This link of an outdoor robot arm holds two joint drives at right angles: one tilts the wrist, the other rolls the tool. With the tilt axis as z, the fork around it leaves a slot from z -25 to +24 with its root 37 mm from the axis, the cheek below the slot has a capped 56 mm opening round the axis, and the tilt drive's output face is at z 24.5; the roll axis runs along x at y 70, with its output face at x 34 and a 68 mm tool flange beyond. Each drive has a gear case 52 mm across and 26 long on four M3 screws (45 mm circle), then a 38 mm stator 6 mm long, a 24 x 5 mm bearing, a 34 x 11 mm brake and a 50 mm board, with two leads of 4 and 2.6 mm from board to board. Peak torque is 18 N·m, rain must stay out, low weight matters, and 200 are made a year.

Two crossed barrels joined by a neck would waste most of a milled block. An investment casting in A356 comes out near its final shape at a modest tool cost, and the seats are then machined.

The tilt drum is 66 mm across and runs from z -23.5 to 23, so it turns freely in the slot, 4 mm from its root. The roll barrel is 68 mm, like the tool flange. The neck is 46 x 44 mm; 18 N·m stress it by only about 1 MPa, so stiffness and room decide, not strength.

Each seat steps down from 52 to 38 and 24 mm on one axis, which keeps gear, motor and bearing in line. A 4 mm wall holds the bearing in its bore and carries the brake, and in the barrel a 56 mm pocket takes brake and board. In the drum this pocket is only 8 mm deep: the brake stands out of it by 3 mm and the board lies beyond, both in the opening of the fork's lower cheek. Between the lands that centre the gear, reliefs thin the wall to 2.5 mm to save weight.

An 8 mm drilled way joins the two pockets for the leads. A groove at the barrel's rear takes a snap-on cap.

The part in build123d (millimetres):

```python
"""Wrist housing."""

from collections import namedtuple
from math import cos, radians, sin
from build123d import *

WRIST_DROP = 70
TOOL_ROLL_X = 34
OUTPUT_Z = 24.5
DRUM = (-23.5, 23)
SNAP_Z = -7
POCKET_D = 56
WEB = 4
BARREL_REAR = -24
WRIST_CLOCK, TOOL_CLOCK = 110, -65  # turn the joints' cable notches toward each other
CABLE_WAY = 8
Gear = namedtuple("Gear", "size ratio spline length case")  # a flat strain wave set: flexspline's diameter, set's length, and the length of its case
Motor = namedtuple("Motor", "stator rotor stack torque lead")  # lead: the radius at which its cores pass the brake
Brake = namedtuple("Brake", "d length torque")
JointSize = namedtuple("JointSize", "name barrel drum reducer reducer_pcd output output_pcd output_screw flange_pcd pilot cup screws gear motor brake rating")
SMALL = JointSize("Small", 68, 66, 52, 45, 34, 26, 3, 60, 54, 58, 4, Gear(14, 100, 36, 11, 26), Motor(38, 24, 6, 0.09, 16.2), Brake(34, 11, 0.1), (5.4, 18, 180))
HEAVY = JointSize("Shoulder", 82, 76, 70, 62, 46, 34, 4, 73, 64, 70, 6, Gear(20, 160, 51, 14, 29), Motor(50, 32, 10, 0.35, 22), Brake(44, 14, 0.32), (34, 54, 120))
END_WINDING = 3  # the front winding lies in a relief of the reducer, the rear one under the stack's shoulder
SEAT_WALL = 2.5
ROTOR_BEARING = (15, 17.9, 24, 5)
DRIVER_PCD = 43
CARTRIDGE = 33
LEAD_IN = 0.5
CASE_PIN = 3
PIN_DEPTH = 5.5
TIGHT = {3: 2.98, 5: 4.98}
CLEARANCE = {2.5: 2.9, 3: 3.4, 4: 4.5, 5: 5.5, 6: 6.6}
CUT = Mode.SUBTRACT


def polar(radius, angle, about=(0, 0)):
    return about[0] + radius * cos(radians(angle)), about[1] + radius * sin(radians(angle))


def circle_of(pcd, count):
    """Evenly spaced places that straddle the x axis."""
    return [polar(pcd / 2, (k + 0.5) * 360 / count) for k in range(count)]


def along_x(x, y=0):
    """A frame whose z runs along x."""
    return Pos(x, y) * Rot(0, 90, 0)


def rod(d, start, end, at=((0, 0),), on=Plane.XY, mode=Mode.ADD):
    with BuildSketch(on.offset(start)) as sketch:
        with Locations(*at):
            Circle(d / 2)
    extrude(sketch.sketch, end - start, dir=on.z_dir, mode=mode)


def holes(d, start, end, at=((0, 0),), on=Plane.XY):
    rod(d, start, end, at, on, CUT)


def pad(wide, high, start, end, at=((0, 0),), radius=0, on=Plane.XY, mode=Mode.ADD):
    with BuildSketch(on.offset(start)) as sketch:
        with Locations(*at):
            if radius == high / 2:
                SlotOverall(wide, high)
            elif radius:
                RectangleRounded(wide, high, radius)
            else:
                Rectangle(wide, high)
    extrude(sketch.sketch, end - start, dir=on.z_dir, mode=mode)


def outline(corners, on=Plane.XY):
    """A sketch through corners (u, v), or (u, v, radius) where they are rounded."""
    with BuildSketch(on) as sketch:
        Polygon(*[corner[:2] for corner in corners], align=None)
        for u, v, radius in (corner for corner in corners if len(corner) == 3):
            fillet(sketch.vertices().sort_by_distance((u, v, 0))[0], radius)
    return sketch.sketch


def turned(corners, on=Plane.XY, mode=Mode.ADD):
    """Revolves corners (radius, height) about the plane's normal."""
    revolve(outline(corners, Plane(on.origin, on.x_dir, -on.y_dir)), Axis(on.origin, on.z_dir), mode=mode)


def pin_on(pcd):
    """The place of the dowel between two screws of a circle."""
    return [(-pcd / 2, 0)]


Levels = namedtuple("Levels", "wave reducer stator bearing winding shield brake driver")


def levels(size):
    """Where a joint's parts end, from its output face."""
    reducer = -size.gear.case
    stator = reducer - 0.5 - size.motor.stack
    winding = stator - END_WINDING - 0.5
    brake = winding - WEB - size.brake.length
    return Levels(reducer + 11, reducer, stator, stator - 2, winding, winding - WEB, brake, brake - 3.5)


def joint_bores(size, front):
    """Diameter, top and bottom of the seats for reducer, stator, end winding and rear bearing."""
    z, stator, bearing = levels(size), size.motor.stator, CARTRIDGE if size is HEAVY else ROTOR_BEARING[2]
    return [(size.reducer, front, z.reducer), (stator, z.reducer, z.stator), (stator - 2, z.stator, z.winding), (bearing, z.winding, z.shield)]


def joint_seat(size, frame, front, rear, pocket=POCKET_D):
    on, z, corners = Plane(frame), levels(size), [(0, front)]
    for d, top, bottom in joint_bores(size, front):
        mouth = [(d / 2, top)] if top == z.stator else [(d / 2 + LEAD_IN, top), (d / 2, top - LEAD_IN)]
        corners += mouth + [(d / 2, bottom)]
    turned(corners + [(pocket / 2, z.shield), (pocket / 2, rear), (0, rear)], on, CUT)
    holes(3, z.reducer - 8.5, z.reducer, circle_of(size.reducer_pcd, size.screws), on)
    holes(2.5, z.shield, z.shield + 7, circle_of(DRIVER_PCD, 3), on)
    holes(TIGHT[CASE_PIN], z.reducer - PIN_DEPTH, z.reducer, pin_on(size.reducer_pcd), on)
    holes(CLEARANCE[3], z.shield, z.winding, [(size.motor.lead, 0)], on)  # the crimped cores of motor and thermistor pass singly, then click into their plugs


def seat_relief(size, outside):
    """Thins the wall round a reducer, between the two lands that centre it: diameter, from and to."""
    return outside - 2 * SEAT_WALL, levels(size).reducer + 3, -5


def snap_groove(on):
    holes(POCKET_D + 1.2, SNAP_Z - 2, SNAP_Z, on=on)


def drum_seat(size, turn=0):
    joint_seat(size, Pos(0, 0, OUTPUT_Z) * Rot(0, 0, turn), DRUM[1] - OUTPUT_Z, DRUM[0] - OUTPUT_Z)


TOOL_SEAT, BARREL_UNDERCUT = along_x(TOOL_ROLL_X, WRIST_DROP), (SMALL.barrel - 2 * SEAT_WALL, -49, -41)  # milled round the brake
WRIST_WAY, WRIST_WAY_ENDS = Pos(-11, 26, -17.5) * Rot(-74, 0, 0), (-10, 28)  # the cable way between the two brake pockets


def wrist_housing_body():
    with BuildPart() as part:
        rod(SMALL.drum, *DRUM)
        pad(46, 44, 0, -WRIST_DROP, [(1, 0)], 8, Plane.XZ)
        rod(SMALL.barrel, BARREL_REAR, TOOL_ROLL_X - 1, [(WRIST_DROP, 0)], Plane.YZ)
    return part.part


with BuildPart() as part:
    add(wrist_housing_body())
    drum_seat(SMALL, WRIST_CLOCK)
    joint_seat(SMALL, TOOL_SEAT * Rot(0, 0, TOOL_CLOCK), -1, BARREL_REAR - TOOL_ROLL_X)
    holes(*seat_relief(SMALL, SMALL.drum), on=Plane.XY.offset(OUTPUT_Z))
    holes(*seat_relief(SMALL, SMALL.barrel), on=Plane(TOOL_SEAT))
    holes(*BARREL_UNDERCUT, on=Plane(TOOL_SEAT))
    snap_groove(Plane(Pos(BARREL_REAR - 2, WRIST_DROP) * Rot(0, -90, 0)))
    holes(CABLE_WAY, *WRIST_WAY_ENDS, on=Plane(WRIST_WAY))

result = part.part
```
